A cable stripping machine stands on a welded frame, and this is its rear left upright, 465 mm tall between a splayed foot and the top rails. Measure from its outer corner at the lower end: x inward across the rear, y forward, z up. Cross rails end at x = 40, and side rails run inside the post. The rear face takes a box lid's M6 screws at x = 26, z = 300 and 400, and a conduit's M5 clip screws at x = 24, z = 263 and 432. The outer side takes a guard's M6 screws at y = 20, z = 270 and 300. A jammed cable presses 4.5 kN down the post and pushes it 1 kN front to back; about 400 mm stands free between the side rails. It works in a dusty shed; 300 are needed a year.

The post has to offer a flat face to the rear and another to the side, and take welds from rails in both directions. An equal steel angle, 40 by 40 by 4 mm, does all of that straight from the saw, and its flange ends just where the cross rails begin.

The side push governs. With both ends held, 1 kN × 0.2 m is about 200 N m, and on the section's 1.55 cm³ that is some 130 MPa. The direct load adds 4500/304 = 15 MPa, and S235 yields at 235.

The holes are drilled in a jig. Lid and guard screws are undone in service, so they get 6.6 mm clearance holes and nuts welded to the leg. The conduit's clips are rarely touched, and M5 threads cut in the 4 mm wall, five turns deep, are enough for them.

The model, in CadQuery:

```python
"""Rear left leg. The origin is its outer corner at the lower end; y points to the rear here, so what lies forward has a negative y."""

import cadquery as cq

STAND_HALF = 190  # outer faces of legs, side frames and tray
STAND_REAR = 60
STAND_TOP = 600
LEG, LEG_WALL = 40, 4
KNEE = 135
NIP_BOLT_Y = STAND_REAR - LEG / 2
NIP_BOLT_Z = (405, 435)
BOX_BOTTOM = 418
BOX_TOP = 552
BOX_Z = (BOX_BOTTOM + BOX_TOP) / 2
LID_SCREW_X = 164
LID_SCREWS_APART = 100
CONDUIT_X = -181
CLIP_REACH = 15
LEAD_CLIP_Z = (567, 398)
LEAD_SCREW_X = CONDUIT_X + CLIP_REACH
CLEAR = {4: 4.5, 5: 5.5, 6: 6.6, 8: 9, 10: 11, 12: 13.5}
SIDES = (-1, 1)


def angle_section(size, wall, sx=1, sy=1):
    """Equal angle with its heel at the origin."""
    return [(sx * u, sy * v) for u, v in ((0, 0), (size, 0), (size, wall), (wall, wall), (wall, size), (0, size))]


# M6 clearance at the weld nuts of the lid and the nip guard; M5 threads for the clips of the conduit
lid = [(STAND_HALF - LID_SCREW_X, BOX_Z + k * LID_SCREWS_APART / 2 - KNEE) for k in SIDES]
nip = [(NIP_BOLT_Y - STAND_REAR, z - KNEE) for z in NIP_BOLT_Z]
clips = [(LEAD_SCREW_X + STAND_HALF, z - KNEE) for z in LEAD_CLIP_Z]

leg = cq.Workplane("XY").polyline(angle_section(LEG, LEG_WALL, 1, -1)).close().extrude(STAND_TOP - KNEE)
leg = leg.cut(cq.Workplane("XZ").pushPoints(lid).circle(CLEAR[6] / 2).extrude(LEG_WALL))
leg = leg.cut(cq.Workplane("YZ").pushPoints(nip).circle(CLEAR[6] / 2).extrude(LEG_WALL))
leg = leg.cut(cq.Workplane("XZ").pushPoints(clips).circle(5 / 2).extrude(LEG_WALL))

result = leg
```
